An outer-rotor motor needs a part that carries the upper end of its shaft and an angle sensor above it. Heights are from the tops of four M3-threaded pillars, 7 mm across, at x ±24.1 and y ±31.9 mm from the shaft's axis, with inner faces bored to 74 mm: an 8 × 16 × 5 mm ball bearing lies from −3.0 to +2.0, the 71 mm rotor ends at −3.9, and a 16 × 37 mm sensor board rests at +3.5 on M2 screws at x 0, y ±15.5, its chip facing a magnet in the shaft's end. The rotor clears the stator by only 0.4 mm and pulls sideways on the bearing with up to 70 N, in a closed housing at about 65 °C; we need 400 a year.

The 0.4 mm air gap decides this part: the bearing must sit true to the pillars. I mill it from 6061-T6, and cut the bearing seat and a 0.8 mm deep pilot in one set-up. The pilot is 73.97 mm across and drops between the pillars' 74 mm faces.

Only the pillars, the bearing and the board need support, so the lid is a spider, 3.5 mm thick over the pillars and 4.3 mm between them, where the pilot adds to it. Four 5 mm arms run to the pillars, and a 6 mm bar carries the board's screws. Even if one arm took all 70 N crosswise, it would see 70 × 37 / (3.5 × 5² / 6) = 178 MPa where the pilot ends, 37 mm from the shaft's axis, and 6061-T6 yields at 240 MPa or more. Alone, though, it would bend by up to 70 × 40³ / (3 × 69,000 × 4.3 × 5³ / 12) = 0.48 mm, and the rotor could touch the stator. The other arms keep the gap: they take most of such a pull lengthwise, and even a single arm stretches by only 70 × 40 / (69,000 × 5 × 3.5) = 0.002 mm.

A 21 mm boss hangs down round the bearing and stays 1.2 mm clear of the rotor. The seat is 15.988 mm for a press fit on the outer ring. Above it, a 13.5 mm hole clears the inner ring and lets the chip see the magnet. The pillar screws are countersunk.

CAD program (CadQuery, mm):

```python
"""Motor lid. Z is the shaft's axis, and the pillars' tops lie at Z = 29.5."""

import math
import cadquery as cq

LEFT, RIGHT = SIDES = (-1, 1)


def sin(angle):
    return math.sin(math.radians(angle))


def cos(angle):
    return math.cos(math.radians(angle))


def polar(r, angle):
    return r * cos(angle), r * sin(angle)


def pairs(*spots):
    """Each spot, and its mirror image across the middle."""
    return [(side * x, y) for x, y in spots for side in SIDES]


CLEAR = {2: 2.4, 3: 3.4, 4: 4.5, 5: 5.5}
SUNK_HEAD = 2.24  # ISO 10642 head, in diameters
EDGE = 0.4  # lead-in on the bearing seat
SMALL_BEARING = (8, 16, 5)
SMALL_SEAT = SMALL_BEARING[1] - 0.012
SMALL_SHOULDER = 13.5
MOTOR_Z = (5.5, 29.5)
MOTOR_BOSS_D = 20
PILLARS = pairs(polar(40, 53), polar(40, -53))
PILLAR_BORE = 74
LID_TOP, LID_PILOT, LID_ARM, LID_EYE_D = 33, 0.8, 5, 7.6
ROTOR_BEARINGS_Z = (6.5, 26.5)
ENCODER_SCREWS = [(0, -15.5), (0, 15.5)]


def level(z):
    return cq.Workplane("XY", origin=(0, 0, z))


def from_axis(edge):
    return math.hypot(edge.Center().x, edge.Center().y)


low, boss = MOTOR_Z[1], ROTOR_BEARINGS_Z[1] + 0.3
bottom = low - LID_PILOT
height = LID_TOP - bottom

# The arms and the encoder's bar, with the narrow corners between them rounded
spider = (
    level(bottom)
    .slot2D(2 * 40 + LID_ARM, LID_ARM, 53)
    .extrude(height)
    .union(level(bottom).slot2D(2 * 40 + LID_ARM, LID_ARM, -53).extrude(height))
    .union(level(bottom).slot2D(2 * 15.5 + LID_ARM + 1, LID_ARM + 1, 90).extrude(height))
)
spider = spider.edges("|Z").filter(lambda e: 5 < abs(e.Center().y) < 10).fillet(2.2)

# The hub and the eyes, with their corners against the arms rounded
spider = (
    spider
    .union(level(bottom).circle(MOTOR_BOSS_D / 2 + 1.5).extrude(height))
    .union(level(bottom).pushPoints(PILLARS).circle(LID_EYE_D / 2).extrude(height))
)
spider = (
    spider.edges("|Z")
    .filter(
        lambda e: (from_axis(e) < 12 and abs(e.Center().y) > 1)
        or 37 < from_axis(e) < 37.5
    )
    .fillet(2.2)
)

# The pilot fits inside the pillars' bore
around_pilot = (
    level(bottom).circle(PILLAR_BORE).circle((PILLAR_BORE - 0.03) / 2).extrude(LID_PILOT)
)

# The bearing's seat with its lead-in, and the shoulder above it
seat_top = ROTOR_BEARINGS_Z[1] + SMALL_BEARING[2]
seat = (
    cq.Workplane("XZ")
    .polyline([
        (0, boss),
        (SMALL_SEAT / 2 + EDGE, boss),
        (SMALL_SEAT / 2, boss + EDGE),
        (SMALL_SEAT / 2, seat_top),
        (SMALL_SHOULDER / 2, seat_top),
        (SMALL_SHOULDER / 2, LID_TOP),
        (0, LID_TOP),
    ])
    .close()
    .revolve(360, (0, 0), (0, 1))
)

lid = (
    spider
    .cut(around_pilot)
    .union(level(boss).circle((MOTOR_BOSS_D + 1) / 2).extrude(low - boss))
    .cut(seat)
    .faces(">Z").workplane(origin=(0, 0, LID_TOP))
    .pushPoints(PILLARS)
    .cskHole(CLEAR[3], 3 * SUNK_HEAD, 90)
    .faces(">Z").workplane(origin=(0, 0, LID_TOP))
    .pushPoints(ENCODER_SCREWS)
    .hole(2)
)

result = lid
```
